This cover closes the back of a bench instrument that turns up to 100 W into heat, and dealers take it off for repairs. With x from the middle and z from the bench, the opening runs from z 14 to 276 and narrows from 453 to 439 wide; the case around it ends at ±253 below, ±246 above and z 295. Threads for M3 wait at ±234/45, ±231/160, ±228/270, 0/281 and −170, 0, 170/26, while a mains inlet with a 47 x 52 flange at 185/62 and a hose outlet 12.7 across at −210/25 stay on the instrument; 300 covers a year, each to be earthed.

A flat sheet does this job. I laser-cut it from 1 mm steel, which can be bonded to earth, and powder coat it. It laps the opening by 15 mm at the sides and 10 mm at the top and stays inside the case's outline, with 5 mm corners.

Because inlet and outlet remain behind, they get a 49 x 54 window and a 15 mm hole, each about 1 mm clear all round. The cover then comes straight off after ten screws, and only its earth lead follows. That lead's stud has a 4 mm hole at 142/112. I mask the stud and a spot 12 mm across round it on the inner face from the powder, so that the earth lead's lug meets bare metal.

For the heat there are 56 upright slots of 3.5 x 40, about 77 cm² in all. Two groups lie low and two high, so warm air can rise through the case. At 3.5 mm wide they keep fingers out.

CAD program (FreeCAD, mm):

```python
"""Rear cover."""

import math
import FreeCAD as App
import Part
from FreeCAD import Vector

BACK = Vector(0, 1, 0)
CLEAR = {3: 3.4, 4: 4.5, 5: 5.5}


def row(count, pitch, middle=0):
    return [middle + (k - (count - 1) / 2) * pitch for k in range(count)]


SKIRT_Z = 12
DRAFT = 1.5
TAPER = math.tan(math.radians(DRAFT))
SHELL_HALF = 249
SHELL_DEPTH = 176
HOSE_PORT = (-210, 31)
HATCH_TOP = 276
FLOOR_T = 2
FLOOR_TOP = SKIRT_Z + FLOOR_T
COVER_T, COVER_INSET, COVER_TOP, COVER_SCREW_INSET = 1, 12, 286, 19
LIP_SCREWS = [(x, 26) for x in row(3, 170)]
INLET_AT = (185, 62)
INLET_CUT = (28, 48)
INLET_SCREWS = 38
DRAIN_AT = (HOSE_PORT[0], 25)
VENTS = [(x, z) for middle, z in ((-125, 225), (-125, 75), (115, 225), (60, 75)) for x in row(14, 9, middle)]
VENT = (40, 3.5)
COVER_EARTH_AT = (142, 112)


def holes(points, d, depth):
    """Cylinders that stand on the points (x, z) and rise to the back."""
    return [Part.makeCylinder(d / 2, depth, Vector(x, 0, z), BACK) for x, z in points]


def plate(corners, radius):
    """A plate of the cover's thickness through corners (x, z), with rounded corners."""
    points = [Vector(x, 0, z) for x, z in corners]
    solid = Part.Face(Part.makePolygon(points + points[:1])).extrude(BACK * COVER_T)
    return solid.makeFillet(radius, [e for e in solid.Edges if e.BoundBox.YLength > COVER_T / 2])


def slot(x, z, length, width):
    """An upright slot with round ends, centred on (x, z)."""
    r = width / 2
    h = length / 2 - r
    a, b = Vector(x + r, 0, z - h), Vector(x + r, 0, z + h)
    c, d = Vector(x - r, 0, z + h), Vector(x - r, 0, z - h)
    wire = Part.Wire([
        Part.LineSegment(a, b).toShape(),
        Part.Arc(b, Vector(x, 0, z + h + r), c).toShape(),
        Part.LineSegment(c, d).toShape(),
        Part.Arc(d, Vector(x, 0, z - h - r), a).toShape(),
    ])
    return Part.Face(wire).extrude(BACK * COVER_T)


def side_x(y, z=SKIRT_Z, inset=0):
    """Half the rear shell's width; it narrows to the front and to the top."""
    return SHELL_HALF - inset + (y - z + SKIRT_Z) * TAPER


def back_corners(inset, top):
    """An outline on the rear face that follows the shell's sides, from the right foot over the top to the left one."""
    right = [(side_x(SHELL_DEPTH, z, inset), z) for z in (FLOOR_TOP, top)]
    return right + [(-x, z) for x, z in right[::-1]]


COVER_SCREWS = [(s * round(side_x(SHELL_DEPTH, z, COVER_SCREW_INSET)), z) for s in (-1, 1) for z in (45, 160, 270)] + [(0, (HATCH_TOP + COVER_TOP) / 2)]

cover = plate(back_corners(COVER_INSET, COVER_TOP), 5)

cuts = [slot(x, z, *VENT) for x, z in VENTS]
inlet_x, inlet_z = (INLET_SCREWS + 11) / 2, (INLET_CUT[1] + 6) / 2
cuts.append(plate([(INLET_AT[0] + i * inlet_x, INLET_AT[1] + k * inlet_z) for i, k in ((-1, -1), (1, -1), (1, 1), (-1, 1))], 6))
for d, points in ((CLEAR[3], COVER_SCREWS + LIP_SCREWS), (15, [DRAIN_AT]), (4, [COVER_EARTH_AT])):
    cuts += holes(points, d, COVER_T)

result = cover.cut(cuts)
Part.show(result)
```
